An operator's console has a hollow sheet-steel column that leans 14° to one side. This part closes the column's lower end and bolts it to a heavy floor plate.

Datum: the floor plate's top, on the column's centre.
- Column: 1.5 mm steel. At floor level it is 157 mm wide inside in the direction of the lean, and 417 mm across it. The part is welded in.
- Floor plate: 15 mm steel with four 6.6 mm holes at 50 mm along the lean and 170 mm across. M6 x 20 screws come from below, and nobody can reach inside the column.
- Cables rise through the centre in a rubber grommet 40 mm in diameter, which stands 3 mm above the floor plate.
- Loads: 30 kg, 250 mm off centre, and 200 N from someone leaning on the desk, 690 mm off centre, both toward the lean.
- 40 a year.

The desk's weight and a leaning person tip the column with 74 + 138 = 212 N m. About the column's edge, 80 mm nearer to the loads, 172 N m of that remain. The far pair of screws, 130 mm from the edge, holds most of it, roughly 0.65 kN each. The screws pass 15 mm of floor plate and have 5 mm left, so they need a thread right at the bottom of the column. A 6 mm S235 plate, tapped M6 straight through, gives it without nuts.

The plate is 152 x 416 mm. Along the lean it is 5 mm narrower than the column inside, because the walls shift by 1.5 mm over the plate's thickness; with that play its edges can stay square. The gap at the two long edges, 2.3 mm each at the floor, is too wide for a sound weld on 1.5 mm sheet, so the weld runs along the two short edges. With 144 mm each and a throat of 1 mm, they bear the 212 N m at about 31 N/mm².

Across the lean the column is 417 mm inside, but a folded one can come out 0.5 mm narrower, and a plate of the full 417 mm would not go in. So the plate is 416 mm; the weld easily bridges the 0.5 mm that this leaves on each side.

In the middle is a 44 mm hole, 2 mm clear all round the grommet's end. The corners have a 4 mm radius. Outline and hole are laser-cut, and the four threads are then drilled and tapped.

The part in FreeCAD (millimetres):

```python
"""Column foot."""

import FreeCAD as App
import Part
from FreeCAD import Vector

PANEL_T = 1.5
FLOOR_HOLE = 40
COLUMN = (155, 420)
COLUMN_FOOT_T = 6
COLUMN_FOOT_PLAY = 1  # across the lean; a folded column can be 0.5 narrower
COLUMN_BOLTS = [(x, y) for x in (-50, 50) for y in (-170, 170)]


def hole(shape, points, d, depth):
    """Plain holes, or threads through a wall at their major diameter."""
    return shape.cut([Part.makeCylinder(d / 2, depth, Vector(x, y, 0)) for x, y in points])


width = COLUMN[0] - 3
length = COLUMN[1] - 2 * PANEL_T - COLUMN_FOOT_PLAY

foot = Part.makeBox(width, length, COLUMN_FOOT_T, Vector(-width / 2, -length / 2, 0))
foot = foot.makeFillet(4, [e for e in foot.Edges if e.BoundBox.ZLength > COLUMN_FOOT_T / 2])
foot = hole(foot, COLUMN_BOLTS, 6, COLUMN_FOOT_T)
foot = hole(foot, [(0, 0)], FLOOR_HOLE + 4, COLUMN_FOOT_T)

result = foot
Part.show(result)
```
